Design the gear that passes a toy motor's torque from axle to axle. It sits on a cross axle, 4.7 mm over its arms, each 1.81 mm thick; it must grip the axle, yet slide off by hand. It turns an acetal gear at 5/6 of its own speed. That mate has 24 teeth, module 1, 20°, profile shift 0.05, flanks thinned by 0.12 mm in all and 3.8 mm of face, centred on the same plane. The axles are 22.63 mm apart.

Speed is 125 rpm, torque 0.1 N m lasting and 0.29 N m at a stall. In other builds two of these gears also mesh at right angles. All of it stays within one 8 mm layer. There is no grease, and the air varies from dry to humid. Each robot has three, so 30,000 a year.

The speed ratio gives 20 teeth. With the mate they would want 22 mm centres, but the axles lie 22.63 mm apart. A total profile shift of 0.69 would close that mesh without play; I shift this gear by 0.5, so with the mate's 0.05 some backlash remains. The shift also thickens the tooth roots.

For right-angle meshing the teeth run in toward both faces, to 76% of their size over a thickness of 7.8 mm. The middle 3 mm stays straight. At stall it carries 290/10.3 = 28 N, about 28/(3 × 1 × 0.32) = 29 MPa, which tough PA6 bears briefly. Nylon also runs well dry against acetal.

The cross hole's flanks, 1.85 mm apart, guide and carry the torque. Pads 1.74 mm apart are tight enough to grip even when the nylon swells and the hole grows. Four pockets in each face leave spokes and a 2 mm web. It is injection moulded, parted at mid-tooth and gated on a spoke.

CAD program (FreeCAD, mm):

```python
"""Drive gear. Double bevel: spur teeth in the middle that run in toward each face."""

import math
import FreeCAD as App
import Part
from FreeCAD import Vector

PITCH = 8
BEAM_T = 7.8
CROSS_SPAN, CROSS_ARM, CROSS_LAND = 4.8, 1.8, 5  # standard brick cross hole
CROSS_PLAY, GRIP_GAP = 0.05, 1.74  # its flanks only guide the axle; two pairs of pads grip it, also in nylon that has swollen
GRIP_AT, GRIP_W, GRIP_LAND, GRIP_L = 1.65, 0.6, 0.6, 2.2  # a pad: from the axis, width, length at its top and at its foot
DRAFT = 0.7
PRESSURE_ANGLE = 20
DRIVE_GEAR = (1, 20, 0.5, 0.12)
GEAR_WEB = 1.6
GEAR_HUB_D = 6.9
BEVEL_LAND, BEVEL_SCALE, BEVEL_FACE_R = 3, 0.76, 7.6

ORIGIN, X, Z = Vector(0, 0, 0), Vector(1, 0, 0), Vector(0, 0, 1)


def polar(r, angle):
    return Vector(r * math.cos(math.radians(angle)), r * math.sin(math.radians(angle)), 0)


def slope(height, angle=DRAFT):
    return height * math.tan(math.radians(angle))


def polygon(points):
    return Part.makePolygon(points + points[:1])


def cross(span, arm, z):
    s, a = span / 2, arm / 2
    corners = [(s, -a), (s, a), (a, a), (a, s), (-a, s), (-a, a),
               (-s, a), (-s, -a), (-a, -a), (-a, -s), (a, -s), (a, -a)]
    return polygon([Vector(x, y, z) for x, y in corners])


def cross_hole(length=PITCH):
    """The standard cross hole along Z: it guides over its middle, grips by ramped pads at its waist and widens toward its mouths."""
    arm = CROSS_ARM + CROSS_PLAY
    middle = Part.Face(cross(CROSS_SPAN, arm, -CROSS_LAND / 2)).extrude(Vector(0, 0, CROSS_LAND))
    flare = 2 * slope((length - CROSS_LAND) / 2)
    mouth = Part.makeLoft([cross(CROSS_SPAN, arm, CROSS_LAND / 2),
                           cross(CROSS_SPAN + flare, arm + flare, length / 2)], True, True)
    hole = middle.multiFuse([mouth, mouth.mirror(ORIGIN, Z)]).removeSplitter()

    pad = [(GRIP_GAP / 2, -GRIP_LAND / 2), (arm / 2, -GRIP_L / 2), (arm / 2, GRIP_L / 2), (GRIP_GAP / 2, GRIP_LAND / 2)]
    for side in (-1, 1):
        for y in (-GRIP_AT, GRIP_AT):
            profile = polygon([Vector(side * x, y - GRIP_W / 2, z) for x, z in pad])
            hole = hole.cut(Part.Face(profile).extrude(Vector(0, GRIP_W, 0)))
    return hole


def gear_outline(module, teeth, shift, backlash, addendum=0.95):
    """Involute teeth, the first on the X axis."""
    alpha = math.radians(PRESSURE_ANGLE)
    pitch_r = module * teeth / 2
    base_r, tip_r, root_r = pitch_r * math.cos(alpha), pitch_r + module * (addendum + shift), pitch_r - module * (1.25 - shift)
    at_base = (module * (math.pi / 2 + 2 * shift * math.tan(alpha)) - backlash) / (2 * pitch_r) + math.tan(alpha) - alpha

    def half(r):
        roll = math.acos(min(1, base_r / r))
        return math.degrees(at_base - math.tan(roll) + roll)

    # the root lies inside the base circle: a straight radial foot joins it to the flank
    radii = (root_r, base_r, 0.55 * base_r + 0.45 * tip_r, tip_r)
    edges = []
    for n in range(teeth):
        turn = 360 * n / teeth
        root1, start1, mid1, tip1 = [polar(r, turn - half(r)) for r in radii]
        root2, start2, mid2, tip2 = [polar(r, turn + half(r)) for r in radii]
        next_root = polar(root_r, turn + 360 / teeth - half(root_r))
        edges += [
            Part.LineSegment(root1, start1).toShape(),
            Part.Arc(start1, mid1, tip1).toShape(),
            Part.LineSegment(tip1, tip2).toShape(),
            Part.Arc(tip2, mid2, start2).toShape(),
            Part.LineSegment(start2, root2).toShape(),
            Part.LineSegment(root2, next_root).toShape(),
        ]
    return Part.Wire(edges)


def is_upright(face):
    u1, u2, v1, v2 = face.ParameterRange
    return abs(face.normalAt((u1 + u2) / 2, (v1 + v2) / 2).z) < 1e-6


teeth = gear_outline(*DRIVE_GEAR)
middle = Part.Face(teeth).extrude(Vector(0, 0, BEVEL_LAND))
middle.translate(Vector(0, 0, -BEVEL_LAND / 2))

low = teeth.copy()
low.translate(Vector(0, 0, BEVEL_LAND / 2))
high = teeth.copy()
high.scale(BEVEL_SCALE)
high.translate(Vector(0, 0, BEAM_T / 2))

# the feet of the teeth stay upright: as true planes they join those of the middle
faces = []
for face in Part.makeLoft([low, high], True, True).Faces:
    if is_upright(face):
        face = Part.Face(polygon([v.Point for v in face.OuterWire.OrderedVertexes]))
    faces.append(face)
bevel = Part.makeSolid(Part.Shell(faces))
gear = middle.multiFuse([bevel, bevel.rotated(ORIGIN, X, 180)]).removeSplitter()

# four lens-shaped pockets between the spokes
floor = Vector(0, 0, (GEAR_WEB + 0.4) / 2)
pocket = Part.makeCylinder(BEVEL_FACE_R - GEAR_HUB_D / 2, BEAM_T / 2, polar(BEVEL_FACE_R, 45) + floor)
pocket = pocket.common(Part.makeCylinder(BEVEL_FACE_R - 1.2, BEAM_T / 2, floor))
for side in range(2):  # both faces are alike: the gear is turned over after each
    for n in range(4):
        gear = gear.cut(pocket.rotated(ORIGIN, Z, 90 * n))
    gear = gear.rotated(ORIGIN, X, 180)

result = gear.cut(cross_hole())
Part.show(result)
```
